A toy robot takes its commands from an infrared handset. This part closes an opening in the belt and carries the receiver behind it. Datum: the opening's lowest point, in the plane of its seat.

- Opening, symmetrical about its centreline: half width 0 at the bottom, 4.2 mm at 2.4 mm up, 6.2 mm at 8.4 and at 15.4 mm up, with a bow to about 6.5 mm between these two, and 4 mm at the flat top, 18.8 mm up. From 2.4 to 15.4 mm up each side is one smooth curve through these points; the other edges are straight. It narrows by 1 degree toward the front.
- Seat: a flat rim 1.2 mm wide round the opening, facing the rear.
- The belt's front face lies about 7 mm ahead of the seat. Stand no more than 3 mm proud of it.
- Receiver: 5 mm wide, 7 mm high, 3 mm deep, with a lens 3.8 mm across that stands 1.9 mm out of its front. Its middle is 10.9 mm up.
- Pass infrared, but hide the receiver from view.
- It must not push out toward the child.
- 200,000 a year.

The window has to look black and still pass infrared, so I mould it in polycarbonate with a dye that lets infrared through. It goes in from behind. A flange 1.2 mm thick stands 1 mm out all round and meets the seat, where it is cemented, so a pull from the front loads the flange as well as the cement.

The body follows the opening with 0.1 mm of clearance. It is a hollow dome with a 1.2 mm wall, which keeps the path for the signal short and even. Its face stands about 2 mm proud of the belt.

Two ribs, 1.2 mm thick, cross the inside 4.2 mm above and below the receiver's middle. They leave 7.2 mm at their mouth for the 7 mm body, so the receiver finds its own height before it is glued. The ribs thicken slightly toward the dome, so that they leave the core.

The part in build123d (millimetres):

```python
"""Belt window. The brief's datum lies at (0, -18.6, 96.6); the front looks toward -Y, and Z points up."""

import math
from bisect import bisect
from functools import cache
from itertools import accumulate
from build123d import *

CUT = Mode.SUBTRACT
S = "smooth"  # an outline runs through this point without a corner
FAR = 45  # higher than any shell
RIB = 1.2
LENS_WALL = 1.2
DRAFT = 1.0
GROOVE_W, GROOVE_DEPTH, GROOVE_DRAFT = 0.35, 0.3, 0.8
LEAD_IN = 0.3
BORE_LAND = 2.8
BELT_WINDOW, WINDOW_SEAT = [(0, 96.6), (4.2, 99), (6.2, 105, S), (6.2, 112), (4, 115.4), (0, 115.4)], 18.6
WINDOW_DOME = [(93, 11, 23.6, 0.75), (100, 11.4, 26.7, 0.75), (107, 11.4, 27.6, 0.75), (113, 11.4, 27.3, 0.75), (119, 11, 25.6, 0.75)]
RECEIVER_Z = 107.5


def tan(degrees):
    return math.tan(math.radians(degrees))


def sin(degrees):
    return math.sin(math.radians(degrees))


def cos(degrees):
    return math.cos(math.radians(degrees))


def flip(points):
    return [(-p[0], *p[1:]) for p in points]


def both(points):
    """An outline made whole from its right half."""
    return [*points, *flip([p for p in reversed(points) if p[0]])]


def rect(u0, u1, v0, v1):
    return [(u0, v0), (u1, v0), (u1, v1), (u0, v1)]


def shifted(points, by, closed=True):
    """The points moved to the right of their own line, with mitred corners."""
    moved = []
    for k, p in enumerate(points):
        sides = [(points[k - 1], p)] * (closed or k > 0) + [(p, points[(k + 1) % len(points)])] * (closed or k < len(points) - 1)
        normals = [((b[1] - a[1]) / math.dist(a[:2], b[:2]), (a[0] - b[0]) / math.dist(a[:2], b[:2])) for a, b in sides]
        (au, av), (bu, bv) = normals[0], normals[-1]
        reach = by / max(1 + au * bu + av * bv, 0.3)
        moved.append((p[0] + (au + bu) * reach, p[1] + (av + bv) * reach, *p[2:]))
    return moved


def grown(outline, by):
    area = sum(a[0] * b[1] - a[1] * b[0] for a, b in zip(outline, [*outline[1:], outline[0]]))
    return shifted(outline, math.copysign(1, area) * by)


def strip(line, width=GROOVE_W):
    """The outline of a band along a line."""
    return shifted(line, width / 2, False) + shifted(line, -width / 2, False)[::-1]


def fine(outline, step=5):
    """The same outline with smooth points along its long straight edges, so that these can follow a curved face."""
    out = []
    for a, b in zip(outline, [*outline[1:], outline[0]]):
        parts = 1 if S in a or S in b else math.ceil(math.dist(a, b) / step)
        out += [a, *((a[0] + (b[0] - a[0]) * k / parts, a[1] + (b[1] - a[1]) * k / parts, S) for k in range(1, parts))]
    return out


def contour(outline, spots):
    """Straight edges from corner to corner, and splines through the smooth points."""
    count = len(outline)
    corners = [k for k, p in enumerate(outline) if S not in p]
    edges = []
    for a, b in zip(corners, [*corners[1:], corners[0] + count]):
        run = [k % count for k in range(a, b + 1)]
        steps = [0, *accumulate(math.dist(outline[i][:2], outline[j][:2]) for i, j in zip(run, run[1:]))]
        points = [spots[k] for k in run]
        edges.append(Edge.make_line(*points) if len(run) == 2 else Edge.make_spline(points, parameters=steps))
    return Wire(edges)


class MouldSide:
    """One side of a parting plane: u and v lie in the plane, h is the height along the pull."""

    def __init__(self, plane, sign):
        self.plane, self.sign, self.pull = plane, sign, plane.z_dir * sign

    def at(self, u, v, h):
        return self.plane.origin + self.plane.x_dir * u + self.plane.y_dir * v + self.pull * h

    def level(self, outline, h, grow=0.0):
        return contour(outline, [self.at(p[0], p[1], h) for p in grown(outline, grow)])

    def prism(self, outline, start=0.0, end=FAR, grow=0.0, draft=DRAFT):
        """The outline at start, narrowing by the draft on its way to end."""
        return Solid.make_loft([self.level(outline, start, grow), self.level(outline, end, grow - tan(draft) * abs(end - start))], ruled=True)

    def pocket(self, outline, start, end=FAR, grow=0.0, draft=DRAFT):
        """The outline at start, widening by the draft on its way to end."""
        return self.prism(outline, start, end, grow, -draft)

    def post(self, at, d, start, end=FAR, draft=DRAFT):
        """Round, d across at start, widening by the draft on its way to end."""
        foot = Plane(self.at(*at, start), x_dir=self.plane.y_dir, z_dir=self.pull * math.copysign(1, end - start))
        length = abs(end - start)
        return Solid.make_cone(d / 2, d / 2 + tan(draft) * length, length, foot) if draft else Solid.make_cylinder(d / 2, length, foot)

    def bore(self, at, d, mouth, end, draft=0):
        """A hole from its mouth, where it has a lead-in, to end. If it has draft, a land at its end keeps the size d."""
        r, way = d / 2, math.copysign(1, end - mouth)
        inside, land = mouth + way * LEAD_IN, end - way * BORE_LAND
        wide = r + tan(draft) * abs(land - inside)
        profile = [(0, mouth), (wide + LEAD_IN, mouth), (wide, inside), *([(r, land)] if draft else []), (r, end), (0, end)]
        return Solid.revolve(Face(Wire.make_polygon([self.at(at[0], at[1] + out, h) for out, h in profile])), 360, Axis(self.at(*at, 0), self.pull))

    def mound(self, base, start, top, height):
        """Facets from the outline base at start to the outline top, whose height may change with v."""
        return Solid.make_loft([self.level(base, start), contour(top, [self.at(*p[:2], height(p[1])) for p in top])], ruled=True)

    def lathe(self, profile, origin, way):
        """Half a body of revolution whose axis lies in the parting: (along, radius) from end to end."""
        start, along = self.at(*origin, 0), (self.at(*way, 0) - self.plane.origin).normalized()
        face = Face(contour(profile, [start + along * p[0] + along.cross(self.pull) * -p[1] for p in profile]))
        return Solid.revolve(face, 180, Axis(start, along))


def spaced(rows, count):
    """Rows at even steps, on curves that pass through the given ones and never overshoot them."""
    steps = [math.hypot(b[0] - a[0], max(abs(q - p) for p, q in zip(a[1:4], b[1:4]))) for a, b in zip(rows, rows[1:])]
    rates = [[(q - p) / h for p, q in zip(a, b)] for a, b, h in zip(rows, rows[1:], steps)]
    slopes = [rates[0], *([2 * p * q / (p + q) if p * q > 0 else 0 for p, q in zip(a, b)] for a, b in zip(rates, rates[1:])), rates[-1]]
    marks, out = [0, *accumulate(steps)], []
    for i in range(count):
        s = marks[-1] * i / (count - 1)
        k = min(bisect(marks, s), len(steps)) - 1
        t, h = (s - marks[k]) / steps[k], steps[k]
        out.append([(1 + 2 * t) * (1 - t) ** 2 * a + t * (1 - t) ** 2 * h * p + t * t * (3 - 2 * t) * b + t * t * (t - 1) * h * q
            for a, b, p, q in zip(rows[k], rows[k + 1], slopes[k], slopes[k + 1])])
    return out


class Form:
    """A smooth half body on one side of a parting plane. A row is (v, u0, u1, h, full, keel): the place along it, its two edges,
    its height, how full its arch is (0.55 an ellipse, 0.9 nearly square) and how steeply it falls from a ridge. Outlines are drawn on face."""

    LEAN = tan(1.5)

    def __init__(self, side, rows, sections=18, face=None):
        self.side, self.sections, self.face = side, sections, face or side
        self.rows = spaced([(*r, *(0.6, 0)[len(r) - 4:]) for r in rows], 160)
        self.places = [r[0] for r in self.rows]

    def row(self, v):
        k = min(max(bisect(self.places, v), 1), len(self.rows) - 1)
        a, b = self.rows[k - 1], self.rows[k]
        t = min(max((v - a[0]) / (b[0] - a[0]), 0), 1)
        return [p + (q - p) * t for p, q in zip(a, b)]

    def offset(self, by):
        """The rows of the surface that lies so far outside this one, as a ball would roll it."""
        first, last, out = self.places[0], self.places[-1], []
        for r in self.rows[::3]:
            v = first - by + (r[0] - first) * (last - first + 2 * by) / (last - first)
            near = [(self.row(v + by * sin(a)), by * cos(a)) for a in range(-90, 91, 15) if first - 1e-6 <= v + by * sin(a) <= last + 1e-6]
            most, least = (max, min) if by > 0 else (min, max)
            u0, u1, h = least(n[1] - d for n, d in near), most(n[2] + d for n, d in near), most(n[3] + d * math.hypot(1, n[5]) for n, d in near)
            if u1 - u0 > 1.6 and h > 0.8:
                out.append((v, u0, u1, h, *self.row(v)[4:]))
        return out

    @staticmethod
    def arch(row, edge):
        """The four poles (u, h) of the curve from one edge up to the ridge."""
        _, u0, u1, h, full, keel = row
        mid = (u0 + u1) / 2
        half, reach = row[edge] - mid, full / (1 + keel)
        inward = min(tan(2) * full * h, 0.5 * (1 - reach) * abs(half))
        return [(mid + half, 0), (mid + half - math.copysign(inward, half), full * h / (1 + keel / 2)),
            (mid + reach * half, h - min(keel * reach * abs(half), 0.3 * h)), (mid, h)]

    @cache
    def solid(self, by=0.0):
        rows = spaced(self.offset(by) if by else self.rows, self.sections)
        first, last, wires = rows[0][0], rows[-1][0], []
        for row in rows:
            lean = self.LEAN * (first + last - 2 * row[0]) / (last - first)
            left, right = ([self.side.at(u, row[0] + lean * h, h) for u, h in self.arch(row, edge)] for edge in (1, 2))
            wires.append(Wire([Edge.make_bezier(*left), Edge.make_bezier(*right[::-1]), Edge.make_line(right[0], left[0])]))
        return Solid.make_loft(wires)

    def height(self, point, face=None):
        """How high the surface lies over a point, on the body's own face or on one that looks at its edge."""
        face = face or self.face
        plane, spot = self.side.plane, face.at(*point[:2], 0) - self.side.plane.origin
        u, row, way = spot.dot(plane.x_dir), self.row(spot.dot(plane.y_dir)), face.pull.dot(plane.x_dir)
        on_edge = abs(way) > 0.9
        poles = self.arch(row, 2 if (way > 0 if on_edge else 2 * u > row[1] + row[2]) else 1)
        curve = [[sum(w * p[i] for w, p in zip(((1 - t) ** 3, 3 * t * (1 - t) ** 2, 3 * t * t * (1 - t), t**3), poles)) for i in (0, 1)]
            for t in (k / 100 for k in range(101))]
        if on_edge:
            return way * min(curve, key=lambda p: abs(p[1] - abs(point[0])))[0]
        return min(curve, key=lambda p: abs(p[0] - u))[1]

    def cut_to(self, outline, by=0.0, grow=None):
        """The body, or the one that lies so far outside it, within an outline."""
        return (self.solid(by) & self.face.prism(outline, grow=min(by, 0) if grow is None else grow)).solids()

    def plates(self, outlines, rise, bevel=0.8, face=None):
        """Raised fields whose edges slope in by bevel."""
        side, out = face or self.face, []
        for outline in map(fine, outlines):
            foot, top = grown(outline, 0.3 * bevel), grown(outline, -1.3 * bevel)
            heights = [(self.height(p, side), self.height(q, side)) for p, q in zip(foot, top)]
            low = contour(outline, [side.at(*p[:2], min(h) - 0.7) for p, h in zip(foot, heights)])
            high = contour(outline, [side.at(*p[:2], max(h) + 1.5 * rise + 0.3) for p, h in zip(top, heights)])
            mask = Solid.make_loft([side.level(outline, -5, 0.3 * bevel + 0.6), low, high, side.level(outline, FAR, -1.3 * bevel - 0.7)], ruled=True)
            out += (self.solid(rise) & mask).solids()
        return out

    def sunk(self, outlines, depth):
        """What is taken away to sink these fields."""
        return [s for o in outlines for s in (self.face.pocket(o, -1, draft=GROOVE_DRAFT) - self.solid(-depth)).solids()]

    def grooves(self, lines, rise=0.0):
        """Lines in the body, or in a field that rises so far from it."""
        return self.sunk([strip(line) for line in lines], GROOVE_DEPTH - rise)

    def framed(self, outline):
        """A groove all round a field."""
        return self.sunk([outline], GROOVE_DEPTH)[0].cut(self.face.prism(outline, -1, grow=-GROOVE_W, draft=GROOVE_DRAFT)).solids()


def centred(rows):
    """Rows (v, half width, h, ...) of a body that lies evenly about u = 0."""
    return [(r[0], -r[1], *r[1:]) for r in rows]


FRONT = MouldSide(Plane.XZ, 1)


def lens_skin(form, outline, seat, rise):
    with BuildPart() as skin:
        add((form.solid(rise) & FRONT.prism(outline, seat - 0.5, grow=-0.1)).solids())
        add(FRONT.prism(outline, seat - RIB, seat, grow=RIB - 0.2))
    return skin.part


def lens_room(form, outline, seat, rise):
    return form.solid(rise - LENS_WALL) & FRONT.prism(outline, seat - RIB, grow=-0.1 - LENS_WALL)


def centred_rect(at, w, h):
    return rect(at[0] - w / 2, at[0] + w / 2, at[1] - h / 2, at[1] + h / 2)


def belt_window_skin():
    return lens_skin(Form(FRONT, centred(WINDOW_DOME), 8), both(BELT_WINDOW), WINDOW_SEAT, 0)


def belt_window_room():
    with BuildPart() as room:
        add(lens_room(Form(FRONT, centred(WINDOW_DOME), 8), both(BELT_WINDOW), WINDOW_SEAT, 0))
        for z in (RECEIVER_Z - 4.2, RECEIVER_Z + 4.2):  # ribs that hold the receiver
            add(FRONT.pocket(centred_rect((0, z), 14, RIB), WINDOW_SEAT, draft=0.6), mode=CUT)
    return room.part


skin = belt_window_skin()
room = belt_window_room()

with BuildPart() as part:
    add(skin)
    add(room, mode=CUT)

result = part.part
```
